This is the left half of the frame that joins a walking toy's legs to its torso; 60,000 a year. It meets the right half on the robot's middle plane, and screws come from the right.

Measure back from the leg's middle, up from the floor and out from the middle plane. A 10 mm hip tube crosses at 14 forward, 256 up; clips outside the thighs hold it endwise. A link shaft crosses at 14 back, 256 up: 5.6 mm thick to a shoulder 43.5 out, then 5 mm. Neither may slide. The thigh's face is 45.5 out.

A rocker, 7 thick, turns on 8 mm trunnions along the fore-and-aft line at 256 up, centred 25 back. Its 8 mm spring lies 21 above that line and ends 10 out. Horns on the rocker, 2.8 thick, squeeze the spring; its forks, which hold the legs' pegs, dip to 242 up. A 6 mm leg peg enters at 25 back and must stop after 5.4 mm up or down, against up to 350 N. The arm's rod passes 34 out. The torso's screw boss ends 20 forward, 15.5 out, 299 up. The torso's ribs cradle the frame at 22.6 forward, 31.6 back and 287.2 up. The right half takes this half's screw bosses 8 out at three places (1 back, 250 up; 10 back, 272 up; 10 forward, 273 up) and on the middle plane at 6 forward, 300 up.

Two shafts, a rocker and a stop have to stay in line, so I put them all in one box-shaped half. It is injection moulded in ABS with a 2.2 mm outer wall and 2 mm side walls, and pulls straight off the middle plane.

The shaft bosses run out to 45.2 mm, 0.3 short of the thigh. That puts the grips as far apart as possible against a sideways pull on a boot. Each shaft is gripped on a land only 2.8 mm long, behind a wider guide, so it presses in easily. The link shaft's shoulder stops it endwise.

An inner rib carries the rocker's front trunnion and the rear wall the other. Short ribs hold and centre the spring's end.

The peg passes through a slot whose ends stop the stride. A pad thickens the wall there to 2.9 mm, so 350 N bears with 350 / (6 × 2.9) = 20 MPa. The pad ends at 33.7, clear of the rod. A narrow mast with an open lug reaches up to the torso's screw.

CAD program (CadQuery, mm):

```python
"""Left pelvis frame. X runs back from the leg's middle, Y up from the floor and Z out from the middle plane."""

import math
import cadquery as cq

WALL = 2.2
DRAFT = 1
RIB_DRAFT = 0.6
INSIDE_R, SHUT_LEAN = 1, 3.5  # the radius between two walls; the lean of a window's edge, where a mould's halves shut on each other
PILOT_D = 2.2
CLEAR_D = 2.9
BOSS_D = 5.5
HIP_Z = 256
LEG_SEAM_X = 62
STRIDE = 8
MAST_SCREWS = [(15.5, 299, 20, 24.5), (-15.5, 299, 20, 24.5)]
HIP_Y, LINK_Y, PEG_Y = -14, 14, 25  # from the middle of the leg, backward
PEG_ARM = PEG_Y - HIP_Y
PEG_TRAVEL = PEG_ARM * math.sin(math.radians(STRIDE))
HIP_SHAFT = (10, 1, 99)
HIP_BOSS = 14.4
LINK_SHAFT, LINK_BOSS = (5.6, 43.5, 69), 9  # its thicker middle, and the half lengths of that and of the whole
PIN_D = 5
KNURL_GRIP = 0.08
PIN_PLAY = 0.15
BORE_LAND = 2.8
PEG_D = 6
FRAME_BOX, FRAME_HALF, FRAME_MAST, MAST_HALF = (-22.5, 31.5, 241.5, 287, (13, 5, 4, 4)), 33, (-21, 8, 278, 310, 4), 9.5
FRAME_SCREWS = [(1, 250, 8, 23), (10, 272, 8, 23), (-10, 273, 8, 23), (-6, 300, 0, 7.5)]
ROCKER_T = 7
TRUNNION_D = 8
HORN_T = 2.8
ROCKER_SPRING, ROCKER_SPRING_L, SPRING_ARM = (8, 1), 20, 21  # outside, wire; as fitted; its axis above the rocker's
ROD_X = (34, 53.6)
HIP_IN = 16.5
FRAME_MOUTH = LEG_SEAM_X - HIP_IN - 0.3  # the pelvis frame's bosses end just short of the thighs


def tan(degrees):
    return math.tan(math.radians(degrees))


def oblong(x0, x1, y0, y1, radius=0):
    return [(x0, y0, radius), (x1, y0, radius), (x1, y1, radius), (x0, y1, radius)]


def outline(points, inset=0, z=0):
    """A closed line through corners (x, y) or (x, y, radius), moved inward by inset."""
    corners = [cq.Vector(p[0], p[1], 0) for p in points]
    hand = math.copysign(1, sum(a.cross(b).z for a, b in zip(corners, corners[1:] + corners[:1])))
    line = cq.Workplane("XY", origin=(0, 0, z))
    for k, corner in enumerate(corners):
        come = (corner - corners[k - 1]).normalized()
        go = (corners[(k + 1) % len(corners)] - corner).normalized()
        corner = corner + cq.Vector(0, 0, hand).cross(come + go) * (inset / (1 + come.dot(go)))
        rounded = len(points[k]) > 2 and points[k][2] > 0
        start = corner
        if rounded:
            radius = points[k][2] - inset
            half = math.acos(come.dot(go)) / 2
            start = corner - come * (radius * math.tan(half))
            crown = corner + (go - come).normalized() * (radius * (1 / math.cos(half) - 1))
            end = corner + go * (radius * math.tan(half))
        line = line.lineTo(start.x, start.y) if k else line.moveTo(start.x, start.y)
        if rounded:
            line = line.threePointArc((crown.x, crown.y), (end.x, end.y))
    return line.close()


def prism(points, z0, z1, draft=DRAFT, inset=0):
    """An outline at z0, extruded to z1 and narrowing by the draft (widening, if that is negative)."""
    ends = [outline(points, inset, z0), outline(points, inset + abs(z1 - z0) * tan(draft), z1)]
    return cq.Workplane(obj=cq.Solid.makeLoft([end.val() for end in ends], True))


def post(x, y, d, z0, z1, draft):
    """A round post, d across at z0, narrowing toward z1 by the draft (widening, if that is negative)."""
    high = abs(z1 - z0)
    cone = cq.Solid.makeCone(d / 2, d / 2 - high * tan(draft), high, cq.Vector(0, 0, z0), cq.Vector(0, 0, z1 - z0))
    return cq.Workplane(obj=cone).rotate((0, 0, 0), (0, 0, 1), 53).translate((x, y, 0))


def rib(x0, x1, y0, y1, tip, root):
    """A rib that has these sizes at its tip and thickens toward its root."""
    return prism(oblong(x0, x1, y0, y1), tip, root, -RIB_DRAFT)


def group(solids):
    """Several solids on one stack, to be cut or joined together."""
    return cq.Workplane().newObject([solid.val() for solid in solids])


def lathed(x, y, points):
    """A turned feature that stands at x, y, from corners (radius, z)."""
    return (
        cq.Workplane("XZ")
        .polyline(points)
        .close()
        .revolve(360, (0, 0), (0, 1))
        .rotate((0, 0, 0), (0, 0, 1), 53)
        .translate((x, y, 0))
    )


def boss(x, y, seat, depth):
    return post(x, y, BOSS_D, seat, seat + depth + 14, -RIB_DRAFT)


def pilot(x, y, seat, depth):
    r = PILOT_D / 2
    return lathed(x, y, [(0, seat), (r + 0.3, seat), (r, seat + 0.3), (r - depth * tan(RIB_DRAFT), seat + depth), (0, seat + depth)])


def fork(z, root):
    """A lug along Z, one wall thick at its screw; the screw's slot is open along the pull."""
    r = CLEAR_D / 2
    lug = prism(oblong(-4.9, 4.9, -WALL / 2, WALL / 2), root, z + 3.5, RIB_DRAFT, -(z - root) * tan(RIB_DRAFT))
    return lug.cut(prism(oblong(-r, r, -2, 2), z - r, z + 4, -RIB_DRAFT))


def frame_form(wall=0):
    corners = [(x, y, r) for (x, y, _), r in zip(oblong(*FRAME_BOX[:4]), FRAME_BOX[4])]
    box = prism(corners, 0, FRAME_HALF - wall, 0.8, wall * 0.9)
    mast = prism(oblong(*FRAME_MAST), 0, MAST_HALF - wall, DRAFT, wall * 0.9 + 0.05)
    radius = INSIDE_R + WALL - wall
    return box.faces(">Z").edges().fillet(radius).union(mast.faces(">Z").edges().fillet(radius))


def frame_openings():
    """The seats of the rocker's trunnions, and the slot in the floor that its forks dip into."""
    half, low = ROCKER_T / 2 + 0.6, FRAME_BOX[2]
    trunnions = cq.Workplane(cq.Plane((PEG_Y - 8, HIP_Z, 0), (0, 0, -1), (1, 0, 0))).circle((TRUNNION_D + PIN_PLAY) / 2).extrude(17)
    slot = prism(oblong(PEG_Y - half, PEG_Y + half, low - 2, low + 4), 0, FRAME_HALF - WALL, RIB_DRAFT, -0.1)
    return [trunnions, slot]


def frame_relief():
    """The floor falls away along the rocker's slot, so that the slot's edges lean"""
    front, rear, low = PEG_Y - ROCKER_T / 2 - 0.8, FRAME_BOX[1] + 1, FRAME_BOX[2]
    return prism([(front - 3, low - 3), (rear, low - 3), (rear, low + 1.2), (front, low + 0.1)], 0, ROD_X[0], -SHUT_LEAN)


def shaft_seats():
    """Each shaft is gripped on one land in each half, behind a wider guide. The hip shaft is a light press, and its clips hold it endwise;
    the link shaft goes in from inside, with its knurl up to a shoulder."""
    inside, (d, shoulder, _) = FRAME_HALF - 5, LINK_SHAFT

    def guide(r, land):
        return [(0, inside), (r + 0.75, inside), (r + 0.4, inside + 0.4), (r + 0.27, land - 0.6), (r, land)]

    tube, knurl, tip = (HIP_SHAFT[0] - 0.08) / 2, (d - KNURL_GRIP) / 2, (PIN_D + PIN_PLAY) / 2
    seats = {
        HIP_Y: [*guide(tube, FRAME_MOUTH - 0.4 - BORE_LAND), (tube, FRAME_MOUTH - 0.4), (tube + 0.4, FRAME_MOUTH), (0, FRAME_MOUTH)],
        LINK_Y: [*guide(knurl, shoulder - BORE_LAND), (knurl, shoulder), (tip, shoulder), (tip, FRAME_MOUTH), (0, FRAME_MOUTH)],
    }
    return [lathed(y, HIP_Z, steps) for y, steps in seats.items()]


def spring_seats():
    """Ribs before and behind the rocker's horn: the spring's end lies on the middle ones, and the outer ones centre it."""
    level, end, r = HIP_Z + SPRING_ARM, ROCKER_SPRING_L / 2, ROCKER_SPRING[0] / 2
    rows = [(-1.2, 1.2, end), (r + 0.1, r + 1.3, end - 2), (-r - 1.3, -r - 0.1, end - 2)]
    return [
        rib(PEG_Y + k * (HORN_T / 2 + 0.6), PEG_Y + k * 5.4, level + low, level + high, tip, FRAME_HALF)
        for k in (1, -1)
        for low, high, tip in rows
    ]


def frame_half(fittings):
    travel, ear = PEG_TRAVEL + PEG_D / 2 + 0.02, MAST_SCREWS[0]
    bosses, cheek = ((HIP_Y, HIP_BOSS), (LINK_Y, LINK_BOSS)), PEG_Y - ROCKER_T / 2 - 0.9

    # the hollow of the half shell, less the bosses and ribs that stand in it
    room = frame_form(WALL).cut(group([
        *fittings,
        *spring_seats(),
        *(post(x, HIP_Z, d, FRAME_HALF - 5, FRAME_HALF, -RIB_DRAFT) for x, d in bosses),
        rib(cheek - 2.2, cheek, FRAME_BOX[2], FRAME_BOX[3], 0, FRAME_HALF),  # carries the rocker's front trunnion
    ]))
    half = frame_form().cut(room)

    half = half.union(group([post(x, HIP_Z, d, FRAME_MOUTH, FRAME_HALF - WALL + 0.2, -RIB_DRAFT) for x, d in bosses]))
    half = half.union(prism(oblong(PEG_Y - 6, PEG_Y + 5.5, HIP_Z - 12, HIP_Z + 12, 4), FRAME_HALF - WALL + 0.2, ROD_X[0] - 0.3))  # a pad round the peg's window
    lug = fork(ear[0], MAST_HALF - WALL + 0.2).rotate((0, 0, 0), (0, 0, 1), 90)
    half = half.union(lug.translate((WALL / 2 - ear[2], ear[1], 0)))  # screwed to the torso

    r = PEG_D / 2
    window = outline(
        oblong(PEG_Y - r - 0.7, PEG_Y + r + 0.3, HIP_Z - travel, HIP_Z + travel, r), z=FRAME_HALF - WALL - INSIDE_R
    ).extrude(WALL + INSIDE_R + 1)  # its ends stop the stride
    return half.cut(group([*frame_openings(), frame_relief(), window, *shaft_seats()]))


frame = frame_half([boss(*s) for s in FRAME_SCREWS])
frame = frame.cut(group([pilot(*s) for s in FRAME_SCREWS]))

result = frame
```
